Each rubber track of our sprayer is tensioned by an M10 screw that works between two lugs. One lug is set into the fixed track beam, the other stands on the fork that slides inside it and carries the idler. The screw turns freely in the beam's lug, held by its head and a lock nut, and runs in an M10 nut welded to the front of the fork's lug. One design should serve both places, 800 a year.

Measure from the fork's top face. The screw's axis is 24.3 mm up and runs along the track. The beam's top sheet lies between 0.3 and 5.3 mm, and the fork's lug slides through a slot in it, 32 mm wide. The beam's lug is welded into a slot of its own in this sheet, 30.4 × 8.4 mm, with its foot level with the fork's top face. Above, the track's guides hang down on both sides, from 12 mm off the middle outward. When the track sags they come as low as 37 mm. Between them there is room up to 55 mm.

The screw pushes with up to 1 kN while the idler's clamp is slack; driving loads go through the clamp. Mud and water are constant.

The lug is a short cantilever, loaded 24.3 mm above its root. With a section of 30 × 8 mm the root sees 1000 × 24.3 / (30 × 8² / 6) = 76 MPa, a third of what S235 yields at. The 30 mm width leaves 1 mm on each side in the slot.

The height is 38.3 mm, which puts 8.5 mm of metal over the 11 mm screw hole. A square top corner would stand in the way of the sagging guides at 37 mm. I round both corners to 12 mm, so that 12 mm off the middle the lug is only about 34 mm high.

It is laser-cut from plate, tumbled to take off the edges, welded at its foot and powder coated. The fork's lug gets 3 mm fillets across its front and rear faces only: on the narrow edges a bead would jam in the slot, which leaves 1 mm there. The slot must be cut 3 mm longer at its front end, or the front bead shortens the fork's travel by that much. Both places use the same outline, so there is nothing to mix up.

CAD program (CadQuery, mm):

```python
"""Tension lug. x runs along the track, z up from the ground; the foot, level with the fork's top face, is at z = 175.7."""

import cadquery as cq

BEAM_Z = (74, 181)
BEAM_T = 5
LUG_T, LUG_W, LUG_TOP = 8, 30, 214  # the guide lugs of the sagging upper run pass over these
SCREW_Z = 200
FORK_TOP = BEAM_Z[1] - BEAM_T - 0.3
CLEAR = {3: 3.4, 4: 4.5, 5: 5.5, 6: 6.6, 8: 9, 10: 11, 16: 17}

lug = (
    cq.Workplane("XY", origin=(0, 0, FORK_TOP))
    .box(LUG_T, LUG_W, LUG_TOP - FORK_TOP, centered=(True, True, False))
    .edges("|X and >Z")
    .fillet(12)
)
screw_hole = cq.Workplane("YZ", origin=(0, 0, SCREW_Z)).circle(CLEAR[10] / 2).extrude(LUG_T, both=True)

result = lug.cut(screw_hole)
```
